The housing joins a robot arm's wrist to its rolling gripper, and holds the roll drive. From the point where wrist and roll axes cross, x forward, the wrist's output face lies 28 mm to one side, with an 18 mm pilot and six M3 threads on a 24.5 mm circle; a roll actuator 40 mm across spans x −115 to −51, with four M3 threads in its back on a 24 mm circle, and turns a 36 mm barrel whose 40 × 50 × 6 mm bearing ends at x 41, pushed by a 1.5 mm spring washer behind it. A 3.2 mm cable comes through the wrist, and the actuator must go in from the side away from the wrist. The load is 3 kg at x 190, the wrist's torque 6.3 N m; at 1.34 m from the shoulder 100 g costs 1.3 N m, and 100 a year are needed.

I mill a trough of 162 × 62 × 56 mm from solid 6061, open on the side where the actuator goes in, with a 2 mm step and six M3 threads for a lid. Internal corners of 8.5 mm let a 16 mm cutter reach the floor.

The front end stays closed round the bearing. Its seat is 7.5 mm deep, for the bearing and its spring washer, and 0.01 mm loose so that the bearing can slide. The load presses on it with 29.4 × (190 + 51) / (38 + 51) = 80 N, which the 2.5 mm left at its thinnest carries easily.

Weight is the harder demand. The long walls are 6 mm only where lid screws need them and 2 mm between. The floor is 7 mm at the wrist and 2 mm behind it.

At the wrist the screw heads are sunk 3.2 mm, clear of the barrel. A slot beside the pilot lets the cable up past it.

The model, in FreeCAD:

```python
"""Hand housing. Open on +z; the closed side is screwed to the wrist's output hub."""

import FreeCAD as App
import Part
from FreeCAD import Vector
from math import cos, radians, sin

CLEAR = {3: 3.4, 4: 4.5, 5: 5.5, 6: 6.6}
LEAD_GROOVE = 7
PILOT_D = 18
WAVE_H = 1.5
LINK_SCREW, LINK_PCD = 3, 24.5
HAND_X, HAND_H, HAND_W, HAND_WALL, HAND_FLOOR, HAND_LID_T, HAND_NOSE = (-121, 41), 62, 56, 6, 7, 2, 11
HAND_RECESS = (31, 3.2)  # for the heads of the wrist's screws
HAND_WEB, HAND_RELIEFS, HAND_SUMP = 2, ((-107, -52), (-38, 17)), -20  # the walls between the lid's screws, and the floor behind the wrist, are thinned to a web
HAND_LID_SCREWS = [(x, s * (HAND_H - HAND_WALL) / 2) for x in (-114, -45, 24) for s in (-1, 1)]
NOSE_BEARING = (40, 50, 6)
BARREL_D = 38
ROLL_PCD = 24
X, Z = Vector(1, 0, 0), Vector(0, 0, 1)


def bolt_circle(pcd, count, start=0):
    """Pairs of coordinates round an axis."""
    angles = [radians(start + 360 * k / count) for k in range(count)]
    return [(pcd / 2 * cos(a), pcd / 2 * sin(a)) for a in angles]


HAND_BACK = HAND_X[0] + HAND_WALL
HAND_STEP = HAND_X[1] - HAND_NOSE
NOSE_SEAT, NOSE_SEAT_L = NOSE_BEARING[1] + 0.01, NOSE_BEARING[2] + WAVE_H  # the bearing slides here, and the actuator locates the barrel


def hand_cavity(z, height, x0=HAND_BACK, x1=HAND_STEP, wall=HAND_WALL):
    """A pocket with rounded upright corners, from z upwards."""
    h = HAND_H / 2 - wall
    box = Part.makeBox(x1 - x0, 2 * h, height, Vector(x0, -h, z))
    return box.makeFillet(8.5, [e for e in box.Edges if e.BoundBox.ZLength > 1])


h, w, floor = HAND_H / 2, HAND_W / 2, HAND_FLOOR - HAND_W / 2

corners = [(HAND_X[0], -h), (HAND_X[1] - 8, -h), (HAND_X[1], 3.5 - h), (HAND_X[1], h - 3.5), (HAND_X[1] - 8, h), (HAND_X[0], h)]
points = [Vector(x, y, -w) for x, y in corners]
housing = Part.Face(Part.makePolygon(points + points[:1])).extrude(Vector(0, 0, HAND_W))
back_edges = [e for e in housing.Edges if e.BoundBox.ZLength > 1 and abs(e.CenterOfMass.x - HAND_X[0]) < 0.01]
housing = housing.makeFillet(4, back_edges)

housing = housing.cut(Part.makeBox(200, HAND_H, HAND_LID_T, Vector(HAND_STEP - 200, -h, w - HAND_LID_T)))
housing = housing.cut(hand_cavity(floor, HAND_W))
for x0, x1 in HAND_RELIEFS:
    housing = housing.cut(hand_cavity(floor, HAND_W, x0, x1, HAND_WEB))
housing = housing.cut(hand_cavity(HAND_WEB - w, HAND_FLOOR, x1=HAND_SUMP))
housing = housing.removeSplitter()

# the cable comes up beside the barrel here
r, y1 = (LEAD_GROOVE - 2.4) / 2, 15.5
slot = Part.Wire([
    Part.LineSegment(Vector(r, 0, -w), Vector(r, y1, -w)).toShape(),
    Part.Arc(Vector(r, y1, -w), Vector(0, y1 + r, -w), Vector(-r, y1, -w)).toShape(),
    Part.LineSegment(Vector(-r, y1, -w), Vector(-r, 0, -w)).toShape(),
    Part.Arc(Vector(-r, 0, -w), Vector(0, -r, -w), Vector(r, 0, -w)).toShape(),
])
housing = housing.cut(Part.Face(slot).extrude(Vector(0, 0, HAND_FLOOR)))

# the seams of these two cylinders lie in the cable's slot
pilot = Part.makeCylinder(PILOT_D / 2, HAND_FLOOR, Vector(0, 0, -w))
housing = housing.cut(pilot.rotated(Vector(), Z, 90))
recess = Part.makeCylinder(HAND_RECESS[0] / 2, HAND_RECESS[1], Vector(0, 0, floor - HAND_RECESS[1]))
housing = housing.cut(recess.rotated(Vector(), Z, 90))

for x, y in bolt_circle(LINK_PCD, 6):
    housing = housing.cut(Part.makeCylinder(CLEAR[LINK_SCREW] / 2, HAND_FLOOR, Vector(x, y, -w)))

# bearing seat and barrel bore, with their seams at the side
for d, depth in ((NOSE_SEAT, NOSE_SEAT_L), (BARREL_D + 4, HAND_NOSE + 2)):
    bore = Part.makeCylinder(d / 2, depth, Vector(HAND_X[1] - depth, 0, 0), X)
    housing = housing.cut(bore.rotated(Vector(), X, 90))

for y, z in bolt_circle(ROLL_PCD, 4, 45):
    housing = housing.cut(Part.makeCylinder(CLEAR[3] / 2, HAND_WALL, Vector(HAND_X[0], y, z), X))

for x, y in HAND_LID_SCREWS:
    housing = housing.cut(Part.makeCylinder(3 / 2, 9, Vector(x, y, w - HAND_LID_T - 9)))

result = housing.removeSplitter()
Part.show(result)
```
